On top of a polisher's column stands a long adjusting nut on a washer. Spray and passing slabs must be kept off it, from the front and from both sides. This part screens the lowest stretch; a removable screen follows above it.

From the middle of the column cap's front edge, in mm:
- Washer: 44 across, centred 95 to the left and 44 back.
- Two posts stand on the cap, 30 wide, centred 106 to each side, with their front faces 4 back. The part is carried by them.
- The upper screen begins 70 above the cap, and must lift off without rubbing.
- A motor body of 216 diameter, centred 202 back, rises through the open rear.
- Loads are knocks only. Water must not collect.
- Need: 60 a year.

Three sides of a box, open at the back, come from one strip with two bends. It is S235 sheet of 4 mm, laser cut, bent and welded to the posts.

The 4 mm fills the space in front of the posts, so the screen's face is flush with the cap. It is also stiff enough to take a knock from a slab without touching the nut.

Outside, the part is 276 wide and 110 deep. The inner sides stand 134 mm from the middle, which leaves 17 mm to the washer, and the arms run 44 mm past the washer's rear edge. The motor passes between the arms with room on both sides. At 66 mm high it leaves a 4 mm slit under the upper screen, so that one can be lifted off. With no roof and no floor, water runs out at the rear. The inner bend radius is one thickness.

CAD program (CadQuery, mm):

```python
"""Lower guard. The origin is at half its height, 33 mm above the cap's front edge; +Y leads to the back."""

import cadquery as cq

GUARD_W = 276
GUARD_DEPTH = 110
GUARD_T = 4
GUARD_LOW_H = 66


def folded(width, depth, height, r):
    """A block from the XZ plane back, its two upright front edges rounded."""
    return (
        cq.Workplane("XY")
        .box(width, depth, height, centered=(True, False, True))
        .edges("|Z and <Y")
        .fillet(r)
    )


# a sheet bent at an inner radius of one thickness
inside = folded(GUARD_W - 2 * GUARD_T, GUARD_DEPTH - GUARD_T, GUARD_LOW_H, GUARD_T)
guard = folded(GUARD_W, GUARD_DEPTH, GUARD_LOW_H, 2 * GUARD_T).cut(inside.translate((0, GUARD_T, 0)))

result = guard
```
